Two inductive switches tell a warehouse carrier's controller that its lift is fully down or fully up. This part holds them. Datum: the base plate's upper face, midway between two M5 threads that are 20 mm apart.

- Switches: M12 x 1, 45 mm long, 25 g each, one lock nut each. They lie level, square to the line of the threads, 60 and 120 mm up.
- Their sensing faces stand 38 mm from the line of the threads, 2 mm from a steel flag that rides on the platform.
- The gap must be adjustable at assembly and hold while the carrier rolls over floor joints.
- Sideways there is room from 24 mm on the wheel motor's side to 26 mm on the other.
- The platform comes down to 152 mm above the base, and the heads of the two screws that hold the flag under it, 22 mm in front of the line of the threads, to 144 mm.
- 500 a year.

An angle of 4 mm S235, laser-cut and bent once, reaches from the threads to both switches. It is 36 mm wide, which leaves 6 mm to the wheel motor and 8 mm on the other side. It ends 134 mm up, 10 mm under the heads of the flag's screws when the platform is down.

The upright's front face stands 22 mm from the screws, so a switch looks out by 16 mm and most of its thread stays behind for setting. I tap the two holes M12 x 1 in the sheet itself. Four millimetres give four turns of thread: the fitter screws a switch in until the gap is right and locks it with its single nut from behind.

Both switches sit in one part, so the 60 mm between them comes from the laser cutting and not from adjustment. Two 5.5 mm holes in the foot take the M5 screws. The bracket is zinc plated.

The part in FreeCAD (millimetres):

```python
"""Limit bracket. The brief's datum lies at (66, -218, 30) here: z is up, the two threads are in line along x, and the switches look to +y."""

import FreeCAD as App
import Part
from FreeCAD import Vector

GROUND = 25
CLEARANCE = {3: 3.4, 4: 4.5, 5: 5.5, 6: 6.6, 8: 9, 10: 11, 12: 13.5}
BASE_T = 5
FLOOR = GROUND + BASE_T
ANGLE_T = 4
STROKE = 60
LIMIT_AT = (66, -196)
LIMIT_Z = 90
LIMIT_SCREWS = [(56, -218), (76, -218)]


def bent(points, t, r):
    """The section of a strip with one square bend whose outer face runs through the three points, with the metal on its left."""
    start, corner, end = points
    u = (corner - start).normalize()
    v = (end - corner).normalize()
    middle = (u - v).normalize()
    centre = corner + (v - u) * (r + t)

    outer = [centre + d * (r + t) for d in (v * -1, middle, u)]
    inner = [centre + d * r for d in (v * -1, middle, u)]
    start_in = start + v * t
    end_in = end - u * t
    edges = [
        Part.LineSegment(start, outer[0]).toShape(),
        Part.Arc(*outer).toShape(),
        Part.LineSegment(outer[2], end).toShape(),
        Part.LineSegment(end, end_in).toShape(),
        Part.LineSegment(end_in, inner[2]).toShape(),
        Part.Arc(inner[2], inner[1], inner[0]).toShape(),
        Part.LineSegment(inner[0], start_in).toShape(),
        Part.LineSegment(start_in, start).toShape(),
    ]
    return Part.Face(Part.Wire(edges))


x, y = LIMIT_AT
left = LIMIT_SCREWS[0][0] - 8
section = bent(
    [
        Vector(left, LIMIT_SCREWS[0][1] - 9, FLOOR),
        Vector(left, y, FLOOR),
        Vector(left, y, LIMIT_Z + STROKE + 14),
    ],
    ANGLE_T,
    ANGLE_T,
)
bracket = section.extrude(Vector(LIMIT_SCREWS[1][0] - LIMIT_SCREWS[0][0] + 16, 0, 0))

holes = [
    Part.makeCylinder(12 / 2, ANGLE_T, Vector(x, y, LIMIT_Z + z), Vector(0, -1, 0))
    for z in (0, STROKE)
]
holes += [
    Part.makeCylinder(CLEARANCE[5] / 2, ANGLE_T, Vector(screw_x, screw_y, FLOOR))
    for screw_x, screw_y in LIMIT_SCREWS
]
for hole in holes:
    bracket = bracket.cut(hole)

result = bracket
Part.show(result)
```
